A leg slides through this tube, the end pillar of a table-top walking robot (hip line as origin, X along it, Z along the pillar). Inside sit a 36 mm square servo, front at x -22, z -35.25 to 11.25, with a 20.5 mm horn on the hip line and M2.5 threads at y ±15.5, z -23; two 17 mm wide carriages at z ±87, M2 threads on 12x8 mm facing out at y -28.5; racks out to y ±27.4 and back to x 19.5; and a 27.7 mm pinion that enters sideways at x -4, z -24. A 59x61.5 mm cover, notched below at y 14, lies flush at x 26 on M2 screws at y ±26, z -30 and 24.5, feet hit the ends at z ±100 with 122 N, the servo reaches 70 °C, its wiring, three 1.4 mm cores tied along X at x -15, y -24, z 13, should show, and five are needed yearly.

The servo's 70 °C rules out PLA, so I use ABS, printed on end; supports stand only under the heads of the openings and under the two upper lugs, which are flat below. The tube is 52 x 62 x 200 mm. From the carriages' faces to the outside there is 2.5 mm: a 1.5 mm pad and a 1 mm wall. Elsewhere the wall goes down to 0.9 mm to save mass, and it grows to 2 mm at the mouths, where the feet strike.

Two bosses reach from the front wall to the servo's face, and cheeks centre it sideways. A stop beside each pad sets the carriage under its screw holes, and fins lead the racks through the tube. Windows of 38 x 29 mm pass the pinion. From just below the horn's upper edge, a 46 mm wide opening reaches up and shows the wiring. Four 3.6 mm thick lugs, set 2.4 mm below the back face, take the cover's inserts, and a tab in the cover's notch lets it in one way only. Pull along the pillar acts across the layers, which is this part's weak direction.

The part in FreeCAD (millimetres):

```python
"""Front housing. Pillar 1, whose hip horn is spare and shows in the opening."""

import math
import FreeCAD as App
import Part
from FreeCAD import Vector

PLAY = 0.3  # on each side of the cover, and in the tie's slot
SEAT_PLAY = 0.2  # beside a bought part
LEAD_IN, WIDE_LEAD_IN = 0.4, 0.8
THIN_T, RIB_T = 0.9, 1.6  # two beads, and four
M2_CLEAR = 2.4
M25_CLEAR = 2.8
M2_INSERT = 3
SERVO_SIDE = 36
SERVO_NOSE = 11.25  # from each axis to the end next to it
AXIS_OFFSET = 24  # from the hip axis to the slide axis
SERVO_FRONT = -22
SERVO_BOTTOM = -AXIS_OFFSET - SERVO_NOSE
SERVO_SCREW_PITCH, SERVO_SCREW_Z = 31, -23
SERVO_SCREW_Y = (SERVO_SCREW_PITCH / 2, -SERVO_SCREW_PITCH / 2)
HORN_PROUD = 2
GUIDE_H = 8
CARRIAGE_W = 17
CARRIAGE_L = 22.5
CARRIAGE_ALONG = 8
CARRIAGE_ACROSS = 12
HOUSING_W, HOUSING_D, HOUSING_L = 52, 62, 200
FRONT, BACK, SIDE = -HOUSING_W / 2, HOUSING_W / 2, HOUSING_D / 2
WALL = 1
BELT_HALF = 42  # beyond the windows only the wall with the guides is thicker than two beads
MOUTH_WALL, MOUTH_L = 2, 1.2
WINDOW_W, WINDOW_L, WINDOW_R, WINDOW_Z = 38, 29, 5, 24.5
HORN_HOLE_D = 21.5
OPENING_R, OPENING_W, OPENING_Z = 29.5, 46, 8
SERVO_CBORE_D, SERVO_CBORE_L = 5.6, 1.5
CARRIAGE_Z, CARRIAGE_CBORE_D, CARRIAGE_CBORE_L = 87, 4.4, 0.5
CARRIAGE_PAD_W, CARRIAGE_PAD_L, SHOULDER_H = 20, 14, 0.8
CARRIAGE_STOP_W, CARRIAGE_STOP_H = 7, 2
LUG_T = 6  # the cover's screws end 0.9 inside these lugs
GUARD_GAP, GUIDE_X, GUIDE_Z = 0.5, 16, 43  # fins and lugs stand round the racks, which can't leave their way
SEAT_D, CHEEK_H, CHEEK_Z = 8.6, 3, (-27, -19)  # the servo's seat
CHEEK_Y = SERVO_SIDE / 2 + SEAT_PLAY
SLIDER_D = 43
CHANNEL_DEPTH = 1
RAIL_SEAT = SLIDER_D / 2 - CHANNEL_DEPTH
PINION_W = 7.4
PINION_Y = SERVO_SIDE / 2 + HORN_PROUD
RACK_OUT = PINION_Y + PINION_W
COVER_SCREW_Y, COVER_SCREW_Z, COVER_EDGE = 26, (-30, 24.5), 3.5  # clear of the next pillar with the hip at 42 degrees, two each way
COVER_SCREWS = [(way * COVER_SCREW_Y, z) for z in COVER_SCREW_Z for way in (1, -1)]
COVER_W, COVER_L, COVER_MID = 2 * (COVER_SCREW_Y + COVER_EDGE), COVER_SCREW_Z[1] - COVER_SCREW_Z[0] + 2 * COVER_EDGE, sum(COVER_SCREW_Z) / 2
COVER_EAR_T = 2.4
KEY_AT, KEY_SIZE = (14, COVER_MID - COVER_L / 2), (8, 4)  # a tab of the housing in a notch: a cover fits one way only
WIRE_D = 1.4
TIE_W = 2.5
TIE_T = 1
LOOP_TIE_AT = (-15, -24, 13)
RAIL_SIDE = (-1, 1, 1, -1)  # for the robot's four pillars, this one first: the narrow face behind which the guides lie
X, Y, Z = Vector(1, 0, 0), Vector(0, 1, 0), Vector(0, 0, 1)


def prism(axis, points, start, end):
    """A polygon square to the axis, drawn out along it from start to end."""
    def place(a, b, along):
        return {"X": Vector(along, a, b), "Y": Vector(a, along, b), "Z": Vector(a, b, along)}[axis]

    corners = [place(a, b, start) for a, b in points]
    return Part.Face(Part.makePolygon(corners + corners[:1])).extrude(place(0, 0, end - start))


def block(x_size, y_size, z_size, centre=Vector(0, 0, 0)):
    """A box about its centre."""
    return Part.makeBox(x_size, y_size, z_size, centre - Vector(x_size / 2, y_size / 2, z_size / 2))


def bored_hole(at, into, d, cbore_d, cbore_l, depth):
    """A counterbored hole from the surface into the wall."""
    return Part.makeCylinder(d / 2, depth, at, into).fuse(Part.makeCylinder(cbore_d / 2, cbore_l, at, into))


def tube(side):
    """The tube itself: mouths, windows, the guides' seats on this side, the servo's seat and the cover's opening."""
    pad, inside, inner, rear = RAIL_SEAT + GUIDE_H, SIDE - WALL, FRONT + WALL, BACK - WALL
    room = block(HOUSING_W - 2 * THIN_T, HOUSING_D - WALL - THIN_T, HOUSING_L - 2 * MOUTH_L, Vector(0, side * (THIN_T - WALL) / 2, 0))
    room = room.makeChamfer(MOUTH_WALL - WALL, [e for e in room.Edges if e.BoundBox.ZLength < 0.1])
    room = room.cut(block(HOUSING_W, HOUSING_D, 2 * BELT_HALF))
    room = room.fuse(block(HOUSING_W - 2 * WALL, HOUSING_D - 2 * WALL, 2 * BELT_HALF))

    # a carriage's pad, with a shoulder on each side and a stop at the inner end, on a rib across the wall
    low, high, ramp = CARRIAGE_Z - CARRIAGE_PAD_L / 2, CARRIAGE_Z + CARRIAGE_PAD_L / 2, inside - pad
    stop, rib = CARRIAGE_Z - CARRIAGE_L / 2, RACK_OUT + GUARD_GAP
    seat = prism("X", [(inside, low - ramp), (pad, low), (pad, high), (inside, high + ramp)], -CARRIAGE_PAD_W / 2, CARRIAGE_PAD_W / 2)
    for way in (1, -1):
        seat = seat.fuse(prism("X", [(inside, stop), (pad - SHOULDER_H, stop), (pad - SHOULDER_H, high), (inside, HOUSING_L / 2 - MOUTH_L)], way * (CARRIAGE_W / 2 + SEAT_PLAY), way * CARRIAGE_PAD_W / 2))
    seat = seat.fuse(prism("X", [(inside, stop), (rib, stop), (rib, stop - THIN_T), (inside, stop - THIN_T - 1)], FRONT, BACK))
    seat = seat.fuse(prism("X", [(inside, stop), (pad - CARRIAGE_STOP_H, stop), (pad - CARRIAGE_STOP_H, stop - THIN_T), (inside, stop - THIN_T - CARRIAGE_STOP_H - ramp)], -CARRIAGE_STOP_W / 2, CARRIAGE_STOP_W / 2))
    seat = seat.removeSplitter()

    housing = block(HOUSING_W, HOUSING_D, HOUSING_L)
    housing = housing.cut(block(HOUSING_W - 2 * MOUTH_WALL, HOUSING_D - 2 * MOUTH_WALL, HOUSING_L))
    mouths = [
        e for e in housing.Edges
        if e.BoundBox.ZLength < 0.1 and abs(e.CenterOfMass.x) < BACK - WALL and abs(e.CenterOfMass.y) < SIDE - WALL
    ]
    housing = housing.makeChamfer(LEAD_IN, mouths)
    housing = housing.cut(room)
    for end in (0, 180):
        turned = seat.rotated(Vector(0, 0, 0), Z, 90 - 90 * side).rotated(Vector(0, 0, 0), Y, end)
        housing = housing.fuse(turned)
    lip = SERVO_FRONT + CHEEK_H
    for way in (1, -1):
        # fins that lead the racks to the far slider
        fin, run = RACK_OUT + GUARD_GAP, SIDE - RACK_OUT
        for z in (GUIDE_Z, -GUIDE_Z):
            housing = housing.fuse(prism("X", [(way * SIDE, z - run), (way * fin, z - GUARD_GAP), (way * fin, z + GUARD_GAP), (way * SIDE, z + run)], GUIDE_X, GUIDE_X + RIB_T))
        # the servo's front seat: a boss and a cheek on each side
        housing = housing.fuse(Part.makeCone(SEAT_D / 2 + 1, SEAT_D / 2, SERVO_FRONT - inner, Vector(inner, way * SERVO_SCREW_PITCH / 2, SERVO_SCREW_Z), X))
        housing = housing.fuse(prism("Y", [(inner, CHEEK_Z[0] - lip + inner), (lip, CHEEK_Z[0]), (lip, CHEEK_Z[1]), (inner, CHEEK_Z[1])], way * CHEEK_Y, way * (CHEEK_Y + RIB_T)))
    # only the cheek at -Y has a lead-in
    housing = housing.cut(prism("Z", [(lip, -CHEEK_Y), (lip, -CHEEK_Y - WIDE_LEAD_IN), (lip - WIDE_LEAD_IN, -CHEEK_Y)], SERVO_BOTTOM, 0))
    housing = housing.removeSplitter()

    # back face: the cover's opening, with a lug in each corner and the key
    deep, lug = BACK - LUG_T, COVER_EDGE - PLAY
    for y, z in COVER_SCREWS:
        out, way = math.copysign(1, z), math.copysign(1, y)
        housing = housing.fuse(prism("Y", [(rear, z - out * lug), (deep, z - out * lug), (deep, z + out * COVER_EDGE), (rear, z + out * (COVER_EDGE + LUG_T - WALL))], y - way * lug, way * inside))
    housing = housing.cut(block(COVER_EAR_T, COVER_W + 2 * PLAY, COVER_L + 2 * PLAY, Vector(BACK - COVER_EAR_T / 2, 0, COVER_MID)))
    for y, z in COVER_SCREWS:
        housing = housing.cut(Part.makeCylinder(M2_INSERT / 2, LUG_T + LEAD_IN, Vector(BACK, y, z), -X))
    outlines = []
    for x, gap in ((BACK, PLAY + LEAD_IN), (BACK - LEAD_IN, PLAY)):
        y, z = COVER_W / 2 + gap, COVER_L / 2 + gap
        outlines.append(Part.makePolygon([
            Vector(x, -y, COVER_MID - z),
            Vector(x, y, COVER_MID - z),
            Vector(x, y, COVER_MID + z),
            Vector(x, -y, COVER_MID + z),
            Vector(x, -y, COVER_MID - z),
        ]))
    housing = housing.cut(Part.makeLoft(outlines, True, True))
    housing = housing.fuse(block(WALL, KEY_SIZE[0], KEY_SIZE[1], Vector(BACK - WALL / 2, KEY_AT[0], KEY_AT[1])))

    # narrow faces: windows and carriage holes
    for way in (1, -1):
        for z in (WINDOW_Z, -WINDOW_Z):
            window = block(WINDOW_W, MOUTH_WALL, WINDOW_L, Vector(0, way * (SIDE - MOUTH_WALL / 2), z))
            corners = [e for e in window.Edges if e.BoundBox.XLength < 0.1 and e.BoundBox.ZLength < 0.1]
            housing = housing.cut(window.makeFillet(WINDOW_R, corners))
    for middle in (CARRIAGE_Z, -CARRIAGE_Z):
        for x in (-CARRIAGE_ACROSS / 2, CARRIAGE_ACROSS / 2):
            for z in (middle - CARRIAGE_ALONG / 2, middle + CARRIAGE_ALONG / 2):
                housing = housing.cut(bored_hole(Vector(x, side * SIDE, z), Vector(0, -side, 0), M2_CLEAR, CARRIAGE_CBORE_D, CARRIAGE_CBORE_L, SIDE - pad))
    return housing.removeSplitter()


def servo_holes():
    """For the horn and the two screws in a housing's front."""
    holes = [Part.makeCylinder(HORN_HOLE_D / 2, SERVO_FRONT - FRONT, Vector(FRONT, 0, 0), X)]
    for y in SERVO_SCREW_Y:
        holes.append(bored_hole(Vector(FRONT, y, SERVO_SCREW_Z), X, M25_CLEAR, SERVO_CBORE_D, SERVO_CBORE_L, SERVO_FRONT - FRONT))
    holes.append(Part.makeCone(HORN_HOLE_D / 2 - LEAD_IN, HORN_HOLE_D / 2 + LEAD_IN, 2 * LEAD_IN, Vector(SERVO_FRONT - 2 * LEAD_IN, 0, 0), X))
    return holes


def tie_lug(x, y, z, d):
    """A fin on the front wall, with a slot for the tie that holds three cores of diameter d along X at this place."""
    way, half = math.copysign(1, y), 1.5 * d
    near, tip, under = y + way * d / 2, x + TIE_W, z - half - 2 * TIE_T - RIB_T
    fin = prism("Y", [(FRONT + WALL, z + half), (tip, z + half), (tip, under), (FRONT + WALL, under - tip + FRONT + WALL)], near, near + way * RIB_T)
    slot = block(TIE_W + PLAY, RIB_T, TIE_T + PLAY, Vector(x, near + way * RIB_T / 2, z - half - (TIE_T + PLAY) / 2))
    return fin.cut(slot)


inner = FRONT + WALL
housing = tube(RAIL_SIDE[0])
housing = housing.fuse(Part.makeCone(HORN_HOLE_D / 2 + 2 * MOUTH_WALL, HORN_HOLE_D / 2 + WALL, SERVO_FRONT - inner, Vector(inner, 0, 0), X))
for y in SERVO_SCREW_Y:  # a rib along each side of the servo's front
    housing = housing.fuse(prism("Y", [(inner, SERVO_BOTTOM - CHEEK_H), (SERVO_FRONT, SERVO_BOTTOM), (SERVO_FRONT, OPENING_Z - CHEEK_H), (inner, OPENING_Z)], y - RIB_T / 2, y + RIB_T / 2))
housing = housing.removeSplitter()
opening = Part.makeCylinder(OPENING_R, SERVO_FRONT - FRONT, Vector(FRONT, 0, 0), X)
opening = opening.common(Part.makeBox(SERVO_FRONT - FRONT, OPENING_W, OPENING_R, Vector(FRONT, -OPENING_W / 2, OPENING_Z)))
housing = housing.cut(opening)
housing = housing.fuse(tie_lug(*LOOP_TIE_AT, WIRE_D))
for hole in servo_holes():
    housing = housing.cut(hole)

result = housing.removeSplitter()
Part.show(result)
```
